The little finger of a robotic hand ends in a nylon core, and this part covers it to give the finger its grip.

- The core has a shoulder 13.4 mm wide and 12.6 mm deep, on which the part ends flush.
- Above the shoulder stands a tapered spigot with rounded corners: 9.6 × 9.4 mm at its foot, 5.7 × 5.3 mm at its top, 12.3 mm up. Its top lies 0.4 mm nearer the gripping side than its foot.
- The fingertip may end at most 18 mm above the shoulder.
- It presses on objects with up to 9 N and must hold smooth, dry ones by friction.
- It should lie flat against what it grips, and also touch with its very end.
- Indoor use, with traces of grease from the joints; 50 a year, plus spares.

Grip asks for rubber, and grease from the joints asks for one that oil does not swell, so the cap is moulded in NBR.

Its outside is 13.4 × 12.8 mm at the rim, flush with the shoulder at the sides, and narrows all the way to a rounded end 16.3 mm up. The socket follows the spigot with 0.1 mm of play for glue, and narrows as well. The cap therefore draws straight out of a simple two-part mould that parts at the rim, and the mould's own core straight out of the socket.

The gripping side is cut to a flat that leans back by 0.8 mm over the cap's height, so the pad meets an object on a face and not on a line. The cap's front, and the flat with it, is built out by 0.6 mm for flat objects that reach past the rim. Without that, the flat would lie 0.3 mm behind the front edge of the nylon shoulder, and 9 N spread over the pad press the rubber in by less than 0.1 mm, so the object would rest on the hard edge. One that reaches 6 mm past the rim would also meet the core's two lugs for the link's pin, 0.4 mm in front of the flat's plane, so it isn't enough to cut back the shoulder. Built out, the flat's plane lies 0.2 mm in front of the lugs, and the rim stands 0.3 mm proud of the shoulder in front, as it must for the rubber to bear first. Rubber is thin at the rim, about 1.9 mm in front, and thickens to about 2.9 mm near the top of the spigot, where objects are held. Beyond the spigot's end, 4 mm of solid rubber cushions touches with the tip.

The part in build123d (millimetres):

```python
"""Little tip cap. z = 0 is the axis of the finger's end hinge, 7.7 below the core's shoulder; the gripping side looks toward -y."""

import math
from build123d import *

CUT = Mode.SUBTRACT
HOLLOW_X = -3
HOLLOW_WIDTH = 13
KINDS = {"Finger": dict(lengths=(40, 22, 23), radii=(7.2, 6.5), sections=((16.5, 15), (15.4, 14), (13.6, 12.6)), slot=17, collar=3.2, taper=2.4),
         "Little": dict(lengths=(30, 18, 24), radii=(7.2, 6.5), sections=((16.5, 15), (15.4, 14), (13.6, 12.6)), slot=15.5, collar=1.2, taper=2),
         "Thumb": dict(lengths=(28, 28, 31), radii=(8.2, 7.6), sections=((17.5, 15), (18.2, 16), (16.8, 14.8)), slot=10.5, collar=1.2, taper=0.8)}
CAP_SHAPE = [(0, 1), (0.13, 0.995), (0.26, 0.985), (0.39, 0.97), (0.52, 0.94), (0.64, 0.9), (0.75, 0.84), (0.85, 0.75), (0.93, 0.62), (0.98, 0.44), (1, 0.24)]  # height and size, as shares
CAP_LEAN, PAD_FLAT = 1.5, (0.2, 1)  # so far the flat of the pad lies behind the front of the cap's rim, at the rim and at the top
PAD_OUT = 0.6  # so far the cap's front is built out, for its rubber to bear before the core's shoulder and lugs


def polar(radius, angle):
    return radius * math.cos(math.radians(angle)), radius * math.sin(math.radians(angle))


def outline(corners):
    """A sketch from corners (u, v) or (u, v, radius)."""
    with BuildSketch() as sketch:
        with BuildLine():
            Polyline(*[c[:2] for c in corners], close=True)
        make_face()
        for u, v, radius in (c for c in corners if len(c) > 2):
            fillet(sketch.vertices().sort_by_distance((u, v, 0))[0], radius)
    return sketch.sketch


def prism(shape, axis, start, end, mode=Mode.ADD):
    """Extrudes an outline in (y, z), (x, z) or (x, y) along the third axis."""
    plane = {"x": Plane.YZ.offset(start), "y": Plane.XZ.offset(-end), "z": Plane.XY.offset(start)}[axis]
    extrude(plane * (outline(shape) if isinstance(shape, list) else shape), amount=end - start, dir=plane.z_dir, mode=mode)


def section(z, left, right, front, back, full_front, full_back, hollow, widest):
    """A closed curve round a cover; fullness 2 is an ellipse, 6 nearly a rectangle."""
    points = []
    for k in range(48):
        c, s = polar(1, 90 + k * 7.5)
        full = full_back if s > 0 else full_front
        r = (abs(c) ** full + abs(s) ** full) ** (-1 / full)
        x = (left + right) / 2 + (right - left) / 2 * r * c
        depth = back - widest if s > 0 else widest - front - hollow * math.exp(-((x - HOLLOW_X) / HOLLOW_WIDTH) ** 2)
        points.append(Vector(x, widest + depth * r * s, z))
    return Wire([Edge.make_spline(points, periodic=True, parameters=list(range(49)))])


def rounded_section(z, width, depth, y=0):
    with BuildSketch(Plane.XY.offset(z)) as sketch:
        with Locations((0, y)):
            RectangleRounded(width, depth, 0.38 * min(width, depth))
    return sketch.sketch


def cap_seat(kind):
    size = KINDS[kind]
    return size["radii"][1] + size["collar"] + (0.8 if kind == "Finger" else 0)


def tip_spigot(kind, play=0.0):
    size = KINDS[kind]
    width, depth = size["sections"][2]
    with BuildPart() as spigot:
        loft([rounded_section(cap_seat(kind), width - 4 + play, depth - 3.2 + play), rounded_section(size["lengths"][2] - 4 + play / 2, 0.42 * width + play, 0.42 * depth + play, -0.4)])
    return spigot.part


def cap_section(kind):
    """Width and depth of the cap at its rim, before its front is built out."""
    return [size + (0.4 if kind == "Thumb" else -0.2) for size in KINDS[kind]["sections"][2]]


def cap_body(kind):
    (width, depth), seat, top = cap_section(kind), cap_seat(kind), KINDS[kind]["lengths"][2]
    rows = [(seat + (top - seat) * h, width / 2 * k, depth / 2 * k, CAP_LEAN * (1 - k)) for h, k in CAP_SHAPE]
    return Solid.make_loft([section(z, -a, a, -b - lean - PAD_OUT, b - lean, 2.7, 2.7, 0, -lean) for z, a, b, lean in rows])


kind = "Little"

(low, high), seat, top = (flat - PAD_OUT - cap_section(kind)[1] / 2 for flat in PAD_FLAT), cap_seat(kind), KINDS[kind]["lengths"][2]
with BuildPart() as cap:
    add(cap_body(kind))
    prism([(-12, seat), (low, seat), (high, top), (-12, top)], "x", -10, 10, CUT)
    add(tip_spigot(kind, 0.1), mode=CUT)

result = cap.part
```
